A conveyor belt 320 mm wide slides over this surface, which carries it between two rollers. Only one is needed. The datum is the conveyor's middle.

- Support: two rails 1810 mm long and 40 mm wide, centres at y = ±170, with M6 slot nuts; three cross ties lie level with them at x = -700, 0 and 700
- The surface must lie level with the rollers' tops, 2 mm above the rails
- Roller axes at x = ±945, roller diameter 50 mm; both rollers can shift 6 mm outward
- Finger guards beside the rollers reach from there to x = ±911 and shift with them; no gap may open between guard and bed
- Load: the belt and plastic pieces of up to 0.5 kg, which a robot's suction cup presses down with up to 12 N
- Dry, dusty air; the belt rubs all day

With 2 mm between the rails and the belt's underside, a single flat sheet fills the height. Stainless 304 stays smooth under a rubbing belt and has no coat to wear through.

A 0.5 kg piece under the cup's 12 N, 17 N in all, in the middle of the 300 mm span bends a strip as wide as the span by about 0.25 mm, so no ribs are needed.

The sheet is 1838 x 380 mm, 14 mm longer than the rails at each end. It covers the guards by 8 mm, and 2 mm of that remains when a roller has moved its full 6 mm.

Eight M6 screws hold it at y = ±170. Their heads end about 5 mm outside the belt's edge, so a centred belt runs clear of them. Laser-cut edges are sharp and the belt passes close by, so the outline is broken by 0.3 mm.

The part in CadQuery (millimetres):

```python
"""Slider bed."""

import cadquery as cq

CLEAR = {3: 3.4, 4: 4.5, 5: 5.5, 6: 6.6, 8: 9}  # clearance holes
EDGE_BREAK = 0.3  # pieces too large for the tumbler have their outline broken
PROFILE = 40  # slot profile 40 x 40, slot 8
HALF = PROFILE / 2
DRUM_X, IDLER_X = -875, 1015  # the rollers' axes, counted from the whole machine's middle; only their distance matters here
BED_T, BED_SCREWS_X, BED_OVER = 2, (-840, -280, 280, 840), 14  # it reaches over the finger guards through the rollers' whole shift
SIDE_L = IDLER_X - DRUM_X - 2 * PROFILE
SIDE_Y = 170
SIDE_FACE = SIDE_Y + HALF

BED_HOLES = [(x, side * SIDE_Y) for x in BED_SCREWS_X for side in (-1, 1)]
broken = True

bed = (
    cq.Workplane("XY")
    .rect(SIDE_L + 2 * BED_OVER, 2 * SIDE_FACE)
    .extrude(BED_T)
    .edges("|Z")
    .fillet(3)
)
if broken:
    bed = bed.faces("<Z or >Z").edges().chamfer(EDGE_BREAK)
bed = (
    bed.faces(">Z")
    .workplane(origin=(0, 0, 0))
    .pushPoints(BED_HOLES)
    .hole(CLEAR[6])
)

result = bed
```
